- Keeps the runner of a child's rocking chair from sliding on, or marking, a smooth floor.
- The runner is hollow HDPE, 28 mm wide, with a wall of 2.5 mm. Its underside is an arc of 1,180 mm radius.
- A weld ridge runs along the runner's middle, so there is 14 mm of width beside it.
- Six 6 mm holes, 54 mm apart and all parallel, lie in a row 5.5 mm from the ridge's line.
- Two such pieces follow each other along each runner. Their rows of holes are centred 7° either side of the runner's middle, which leaves a piece centred on its holes 288 mm of arc. Between them the chair rolls 14° either way.
- Other parts count on the runner standing 2 mm off the floor.
- With an 80 kg person in the chair, one piece carries up to 415 N on a narrow line.
- Four per chair: 120,000 a year.

Grip without marks asks for a soft material, and HDPE takes glue badly, so this is a TPE strip that holds itself on. It is 2 mm thick, curved to the runner, 284 mm long and 11 mm wide, which takes it from the ridge's line to the runner's rounded edge. The length covers nearly the whole 14° roll.

Six pegs fill the 6 mm holes. Behind the 2.5 mm wall each widens to an 8.6 mm barb, then tapers over the last 4.5 mm so that it can be pushed in. The barb overlaps the hole by 1.3 mm all round. The pegs are parallel, like the holes, so the strip goes on in one push.

It is injection moulded on edge and parted through the pegs. The barbs then lie across the parting and need no slides.

The model, in FreeCAD:

```python
"""Anti-slip pad. The origin is the middle of its upper face, on the runner's underside.
y points up into the runner; the ridge's line runs along one long edge, PAD_W / 2 from the pegs' row."""

import FreeCAD as App
import Part
from FreeCAD import Vector

WALL = 2.5
PAD_T = 2
PAD_W = 11
PAD_L = 284
PEG_D, BARB_D, PEGS, PEG_PITCH = 6, 8.6, 6, 54
RUNNER_R = 1180
PAD_PEGS = [
    App.Placement(Vector(x, x ** 2 / (2 * RUNNER_R), 0), App.Rotation(Vector(1, 0, 0), -90))
    for x in (PEG_PITCH * (k - (PEGS - 1) / 2) for k in range(PEGS))
]


def barbed_peg():
    """It passes along +z through a blown wall, whose outside is at z = 0."""
    shank = Part.makeCylinder(PEG_D / 2, WALL + 1, Vector(0, 0, -1))
    barb = Part.makeCylinder(BARB_D / 2, 1.5, Vector(0, 0, WALL))
    tip = Part.makeCone(BARB_D / 2, 2, 4.5, Vector(0, 0, WALL + 1.5))
    return shank.multiFuse([barb, tip])


runner = Part.makeCylinder(RUNNER_R + PAD_T, 30, Vector(0, RUNNER_R, -15)).cut(
    Part.makeCylinder(RUNNER_R, 30, Vector(0, RUNNER_R, -15))
)

pad = Part.makeBox(PAD_L, 40, PAD_W, Vector(-PAD_L / 2, -20, -PAD_W / 2))
pad = pad.makeFillet(5, [e for e in pad.Edges if e.BoundBox.YLength > 1])
pad = pad.common(runner)

peg = barbed_peg()
pegs = []
for placement in PAD_PEGS:
    placed = peg.copy()
    placed.Placement = placement
    pegs.append(placed)

result = pad.multiFuse(pegs).removeSplitter()
Part.show(result)
```
